- Lower suspension arm of a steered front wheel: it locates the wheel fore, aft and sideways. A separate strut carries the car's weight.
- Datum: centre of the lower ball joint; x along the car, y inboard.
- Ball joint: its housing reaches y = 30. Its blade, 34 mm wide, lies under the arm up to y = 137, with M14 threads at y = 50, 85 and 120.
- Inner pivots: two steel eyes, 44 mm outside and 44 mm long, axes along x at y = 305, centred at x = ±125 and level with the arm's middle.
- Load at the ball: 10 kN fore and aft in full braking; 8.5 kN sideways in cornering.
- Motion: ±15.5° about the pivots.
- Tyre: the wheel steers up to 38°. At full lock and full bump, rim and tyre come in to about x = ±140, y = 130.
- Stones, salt, water.
- 1,000 a year; left and right should share one piece.

All loads lie in the arm's own plane, because the strut takes the weight. A flat plate is enough, with no pressed ribs. I cut it by laser from 10 mm S355, which also welds well to the eyes.

The plate is a fork. Its two prongs, 38 mm wide, end on the eyes' surfaces at y = 283. Under braking each prong takes 5 kN sideways at the eye's centre, 62 mm from its root, and 10 × 305/250 = 12.2 kN along it: 129 + 32 = 161 MPa, under half of yield.

Toward the ball the plate narrows to about 96 mm at the last bolt, where bending is 78 MPa. It starts at y = 32, clear of the joint's housing. Three 15 mm holes take the M14 bolts. A 56 mm hole at y = 185 saves weight where the plate is 180 mm wide.

The outline is symmetrical, so the same piece turned over serves the other side.

The model, in build123d:

```python
"""Front arm. The plate lies on z = 0, so the ball's centre is at z = 5, level with its middle."""

import math
from build123d import *

WHEELBASE = 2750


def turn_at(corners, k):
    """The ways back and on from a corner, and half the angle between them."""
    at = Vector(*corners[k][:2])
    back, on = ((Vector(*corners[(k + step) % len(corners)][:2]) - at) for step in (-1, 1))
    return back, on, max(min(math.radians(back.get_angle(on)), math.pi - 1e-6), 1e-6) / 2


def settled(corners):
    """Corners as (u, v, radius), with no radius larger than its sides allow."""
    out = []
    for k, c in enumerate(corners):
        back, on, half = turn_at(corners, k)
        out.append((c[0], c[1], min(c[2], 0.48 * min(back.length, on.length) * math.tan(half), 20000) if len(c) > 2 else 0))
    return out


def edges_round(corners):
    """The arcs and lines of an outline, in the order of its corners."""
    arcs, ends = [], []
    for k, (u, v, r) in enumerate(settled(corners)):
        back, on, half = turn_at(corners, k)
        at, back, on = Vector(u, v), back.normalized(), on.normalized()
        ends.append((at + back * (r / math.tan(half)), at + on * (r / math.tan(half))))
        if r:
            arcs.append(Edge.make_three_point_arc(ends[k][0], at + (back + on).normalized() * (r / math.sin(half) - r), ends[k][1]))
    return arcs + [Edge.make_line(ends[k - 1][1], ends[k][0]) for k in range(len(ends))]


def outline(corners):
    """A face through corners (u, v) or (u, v, radius)."""
    face = Face(Wire(edges_round(corners)))
    return face if face.normal_at().Z > 0 else -face


def plate(corners, t, holes=(), cutouts=()):
    """A flat piece on z = 0, with round holes (x, y, d) and cut-out outlines."""
    with BuildPart() as part:
        with BuildSketch():
            add(outline(corners))
            for x, y, d in holes:
                with Locations((x, y)):
                    Circle(d / 2, mode=Mode.SUBTRACT)
            for cutout in cutouts:
                add(outline(cutout), mode=Mode.SUBTRACT)
        extrude(amount=t)
    return part.part


ARM_Z = 222
ARM_T = 10
STUD_REACH = 30
LOWER_BALL = (Vector(-5, -720, ARM_Z), Vector(WHEELBASE - 5, -720, ARM_Z))
ARM_PIVOT_Y, ARM_PIVOTS = (-415, -330), ((-130, 120), (WHEELBASE - 120, WHEELBASE + 170))
DAMPER = (Vector(WHEELBASE + 110, -615, ARM_Z + ARM_T / 2 + STUD_REACH), Vector(WHEELBASE + 110, -607, 680))
REAR_SPRING = Vector(WHEELBASE + 25, -520, ARM_Z + ARM_T / 2)
JOINT_BOLTS = (50, 85, 120)
EYE_D = 44


def arm(k):
    """A lower arm in plan, about its ball, with y inboard; its prongs end at the eyes of its pivots."""
    ball, reach = LOWER_BALL[k], ARM_PIVOT_Y[k] - LOWER_BALL[k].Y
    edge = reach - EYE_D / 2
    a, b = (x - ball.X for x in ARM_PIVOTS[k])
    prong = lambda x: [(x + 19, edge - 22, 15), (x + 19, edge), (x - 19, edge), (x - 19, edge - 22, 15)]
    bolts = [(0, y, 15) for y in JOINT_BOLTS]
    fork = [*prong(b)[1:3], (b - 30, edge - 40, 25), (a + 30, edge - 40, 25), *prong(a)[1:3]]
    if k == 0:  # waisted for the tyre at full lock
        return plate([(-26, 32, 8), (26, 32, 8), (46, 120, 100), prong(b)[0], *fork, prong(a)[3], (-46, 120, 100)], ARM_T, [*bolts, (0, 185, 56)])
    damper = DAMPER[0] - ball
    corners = [(-32, 32, 8), (32, 32, 8), (damper.X + 28, damper.Y - 22, 30), (b + 19, edge - 90, 100), *fork]
    return plate(corners, ARM_T, [*bolts, (damper.X, damper.Y, 13), (REAR_SPRING.X - ball.X, REAR_SPRING.Y - ball.Y, 50)])


result = arm(0)
```
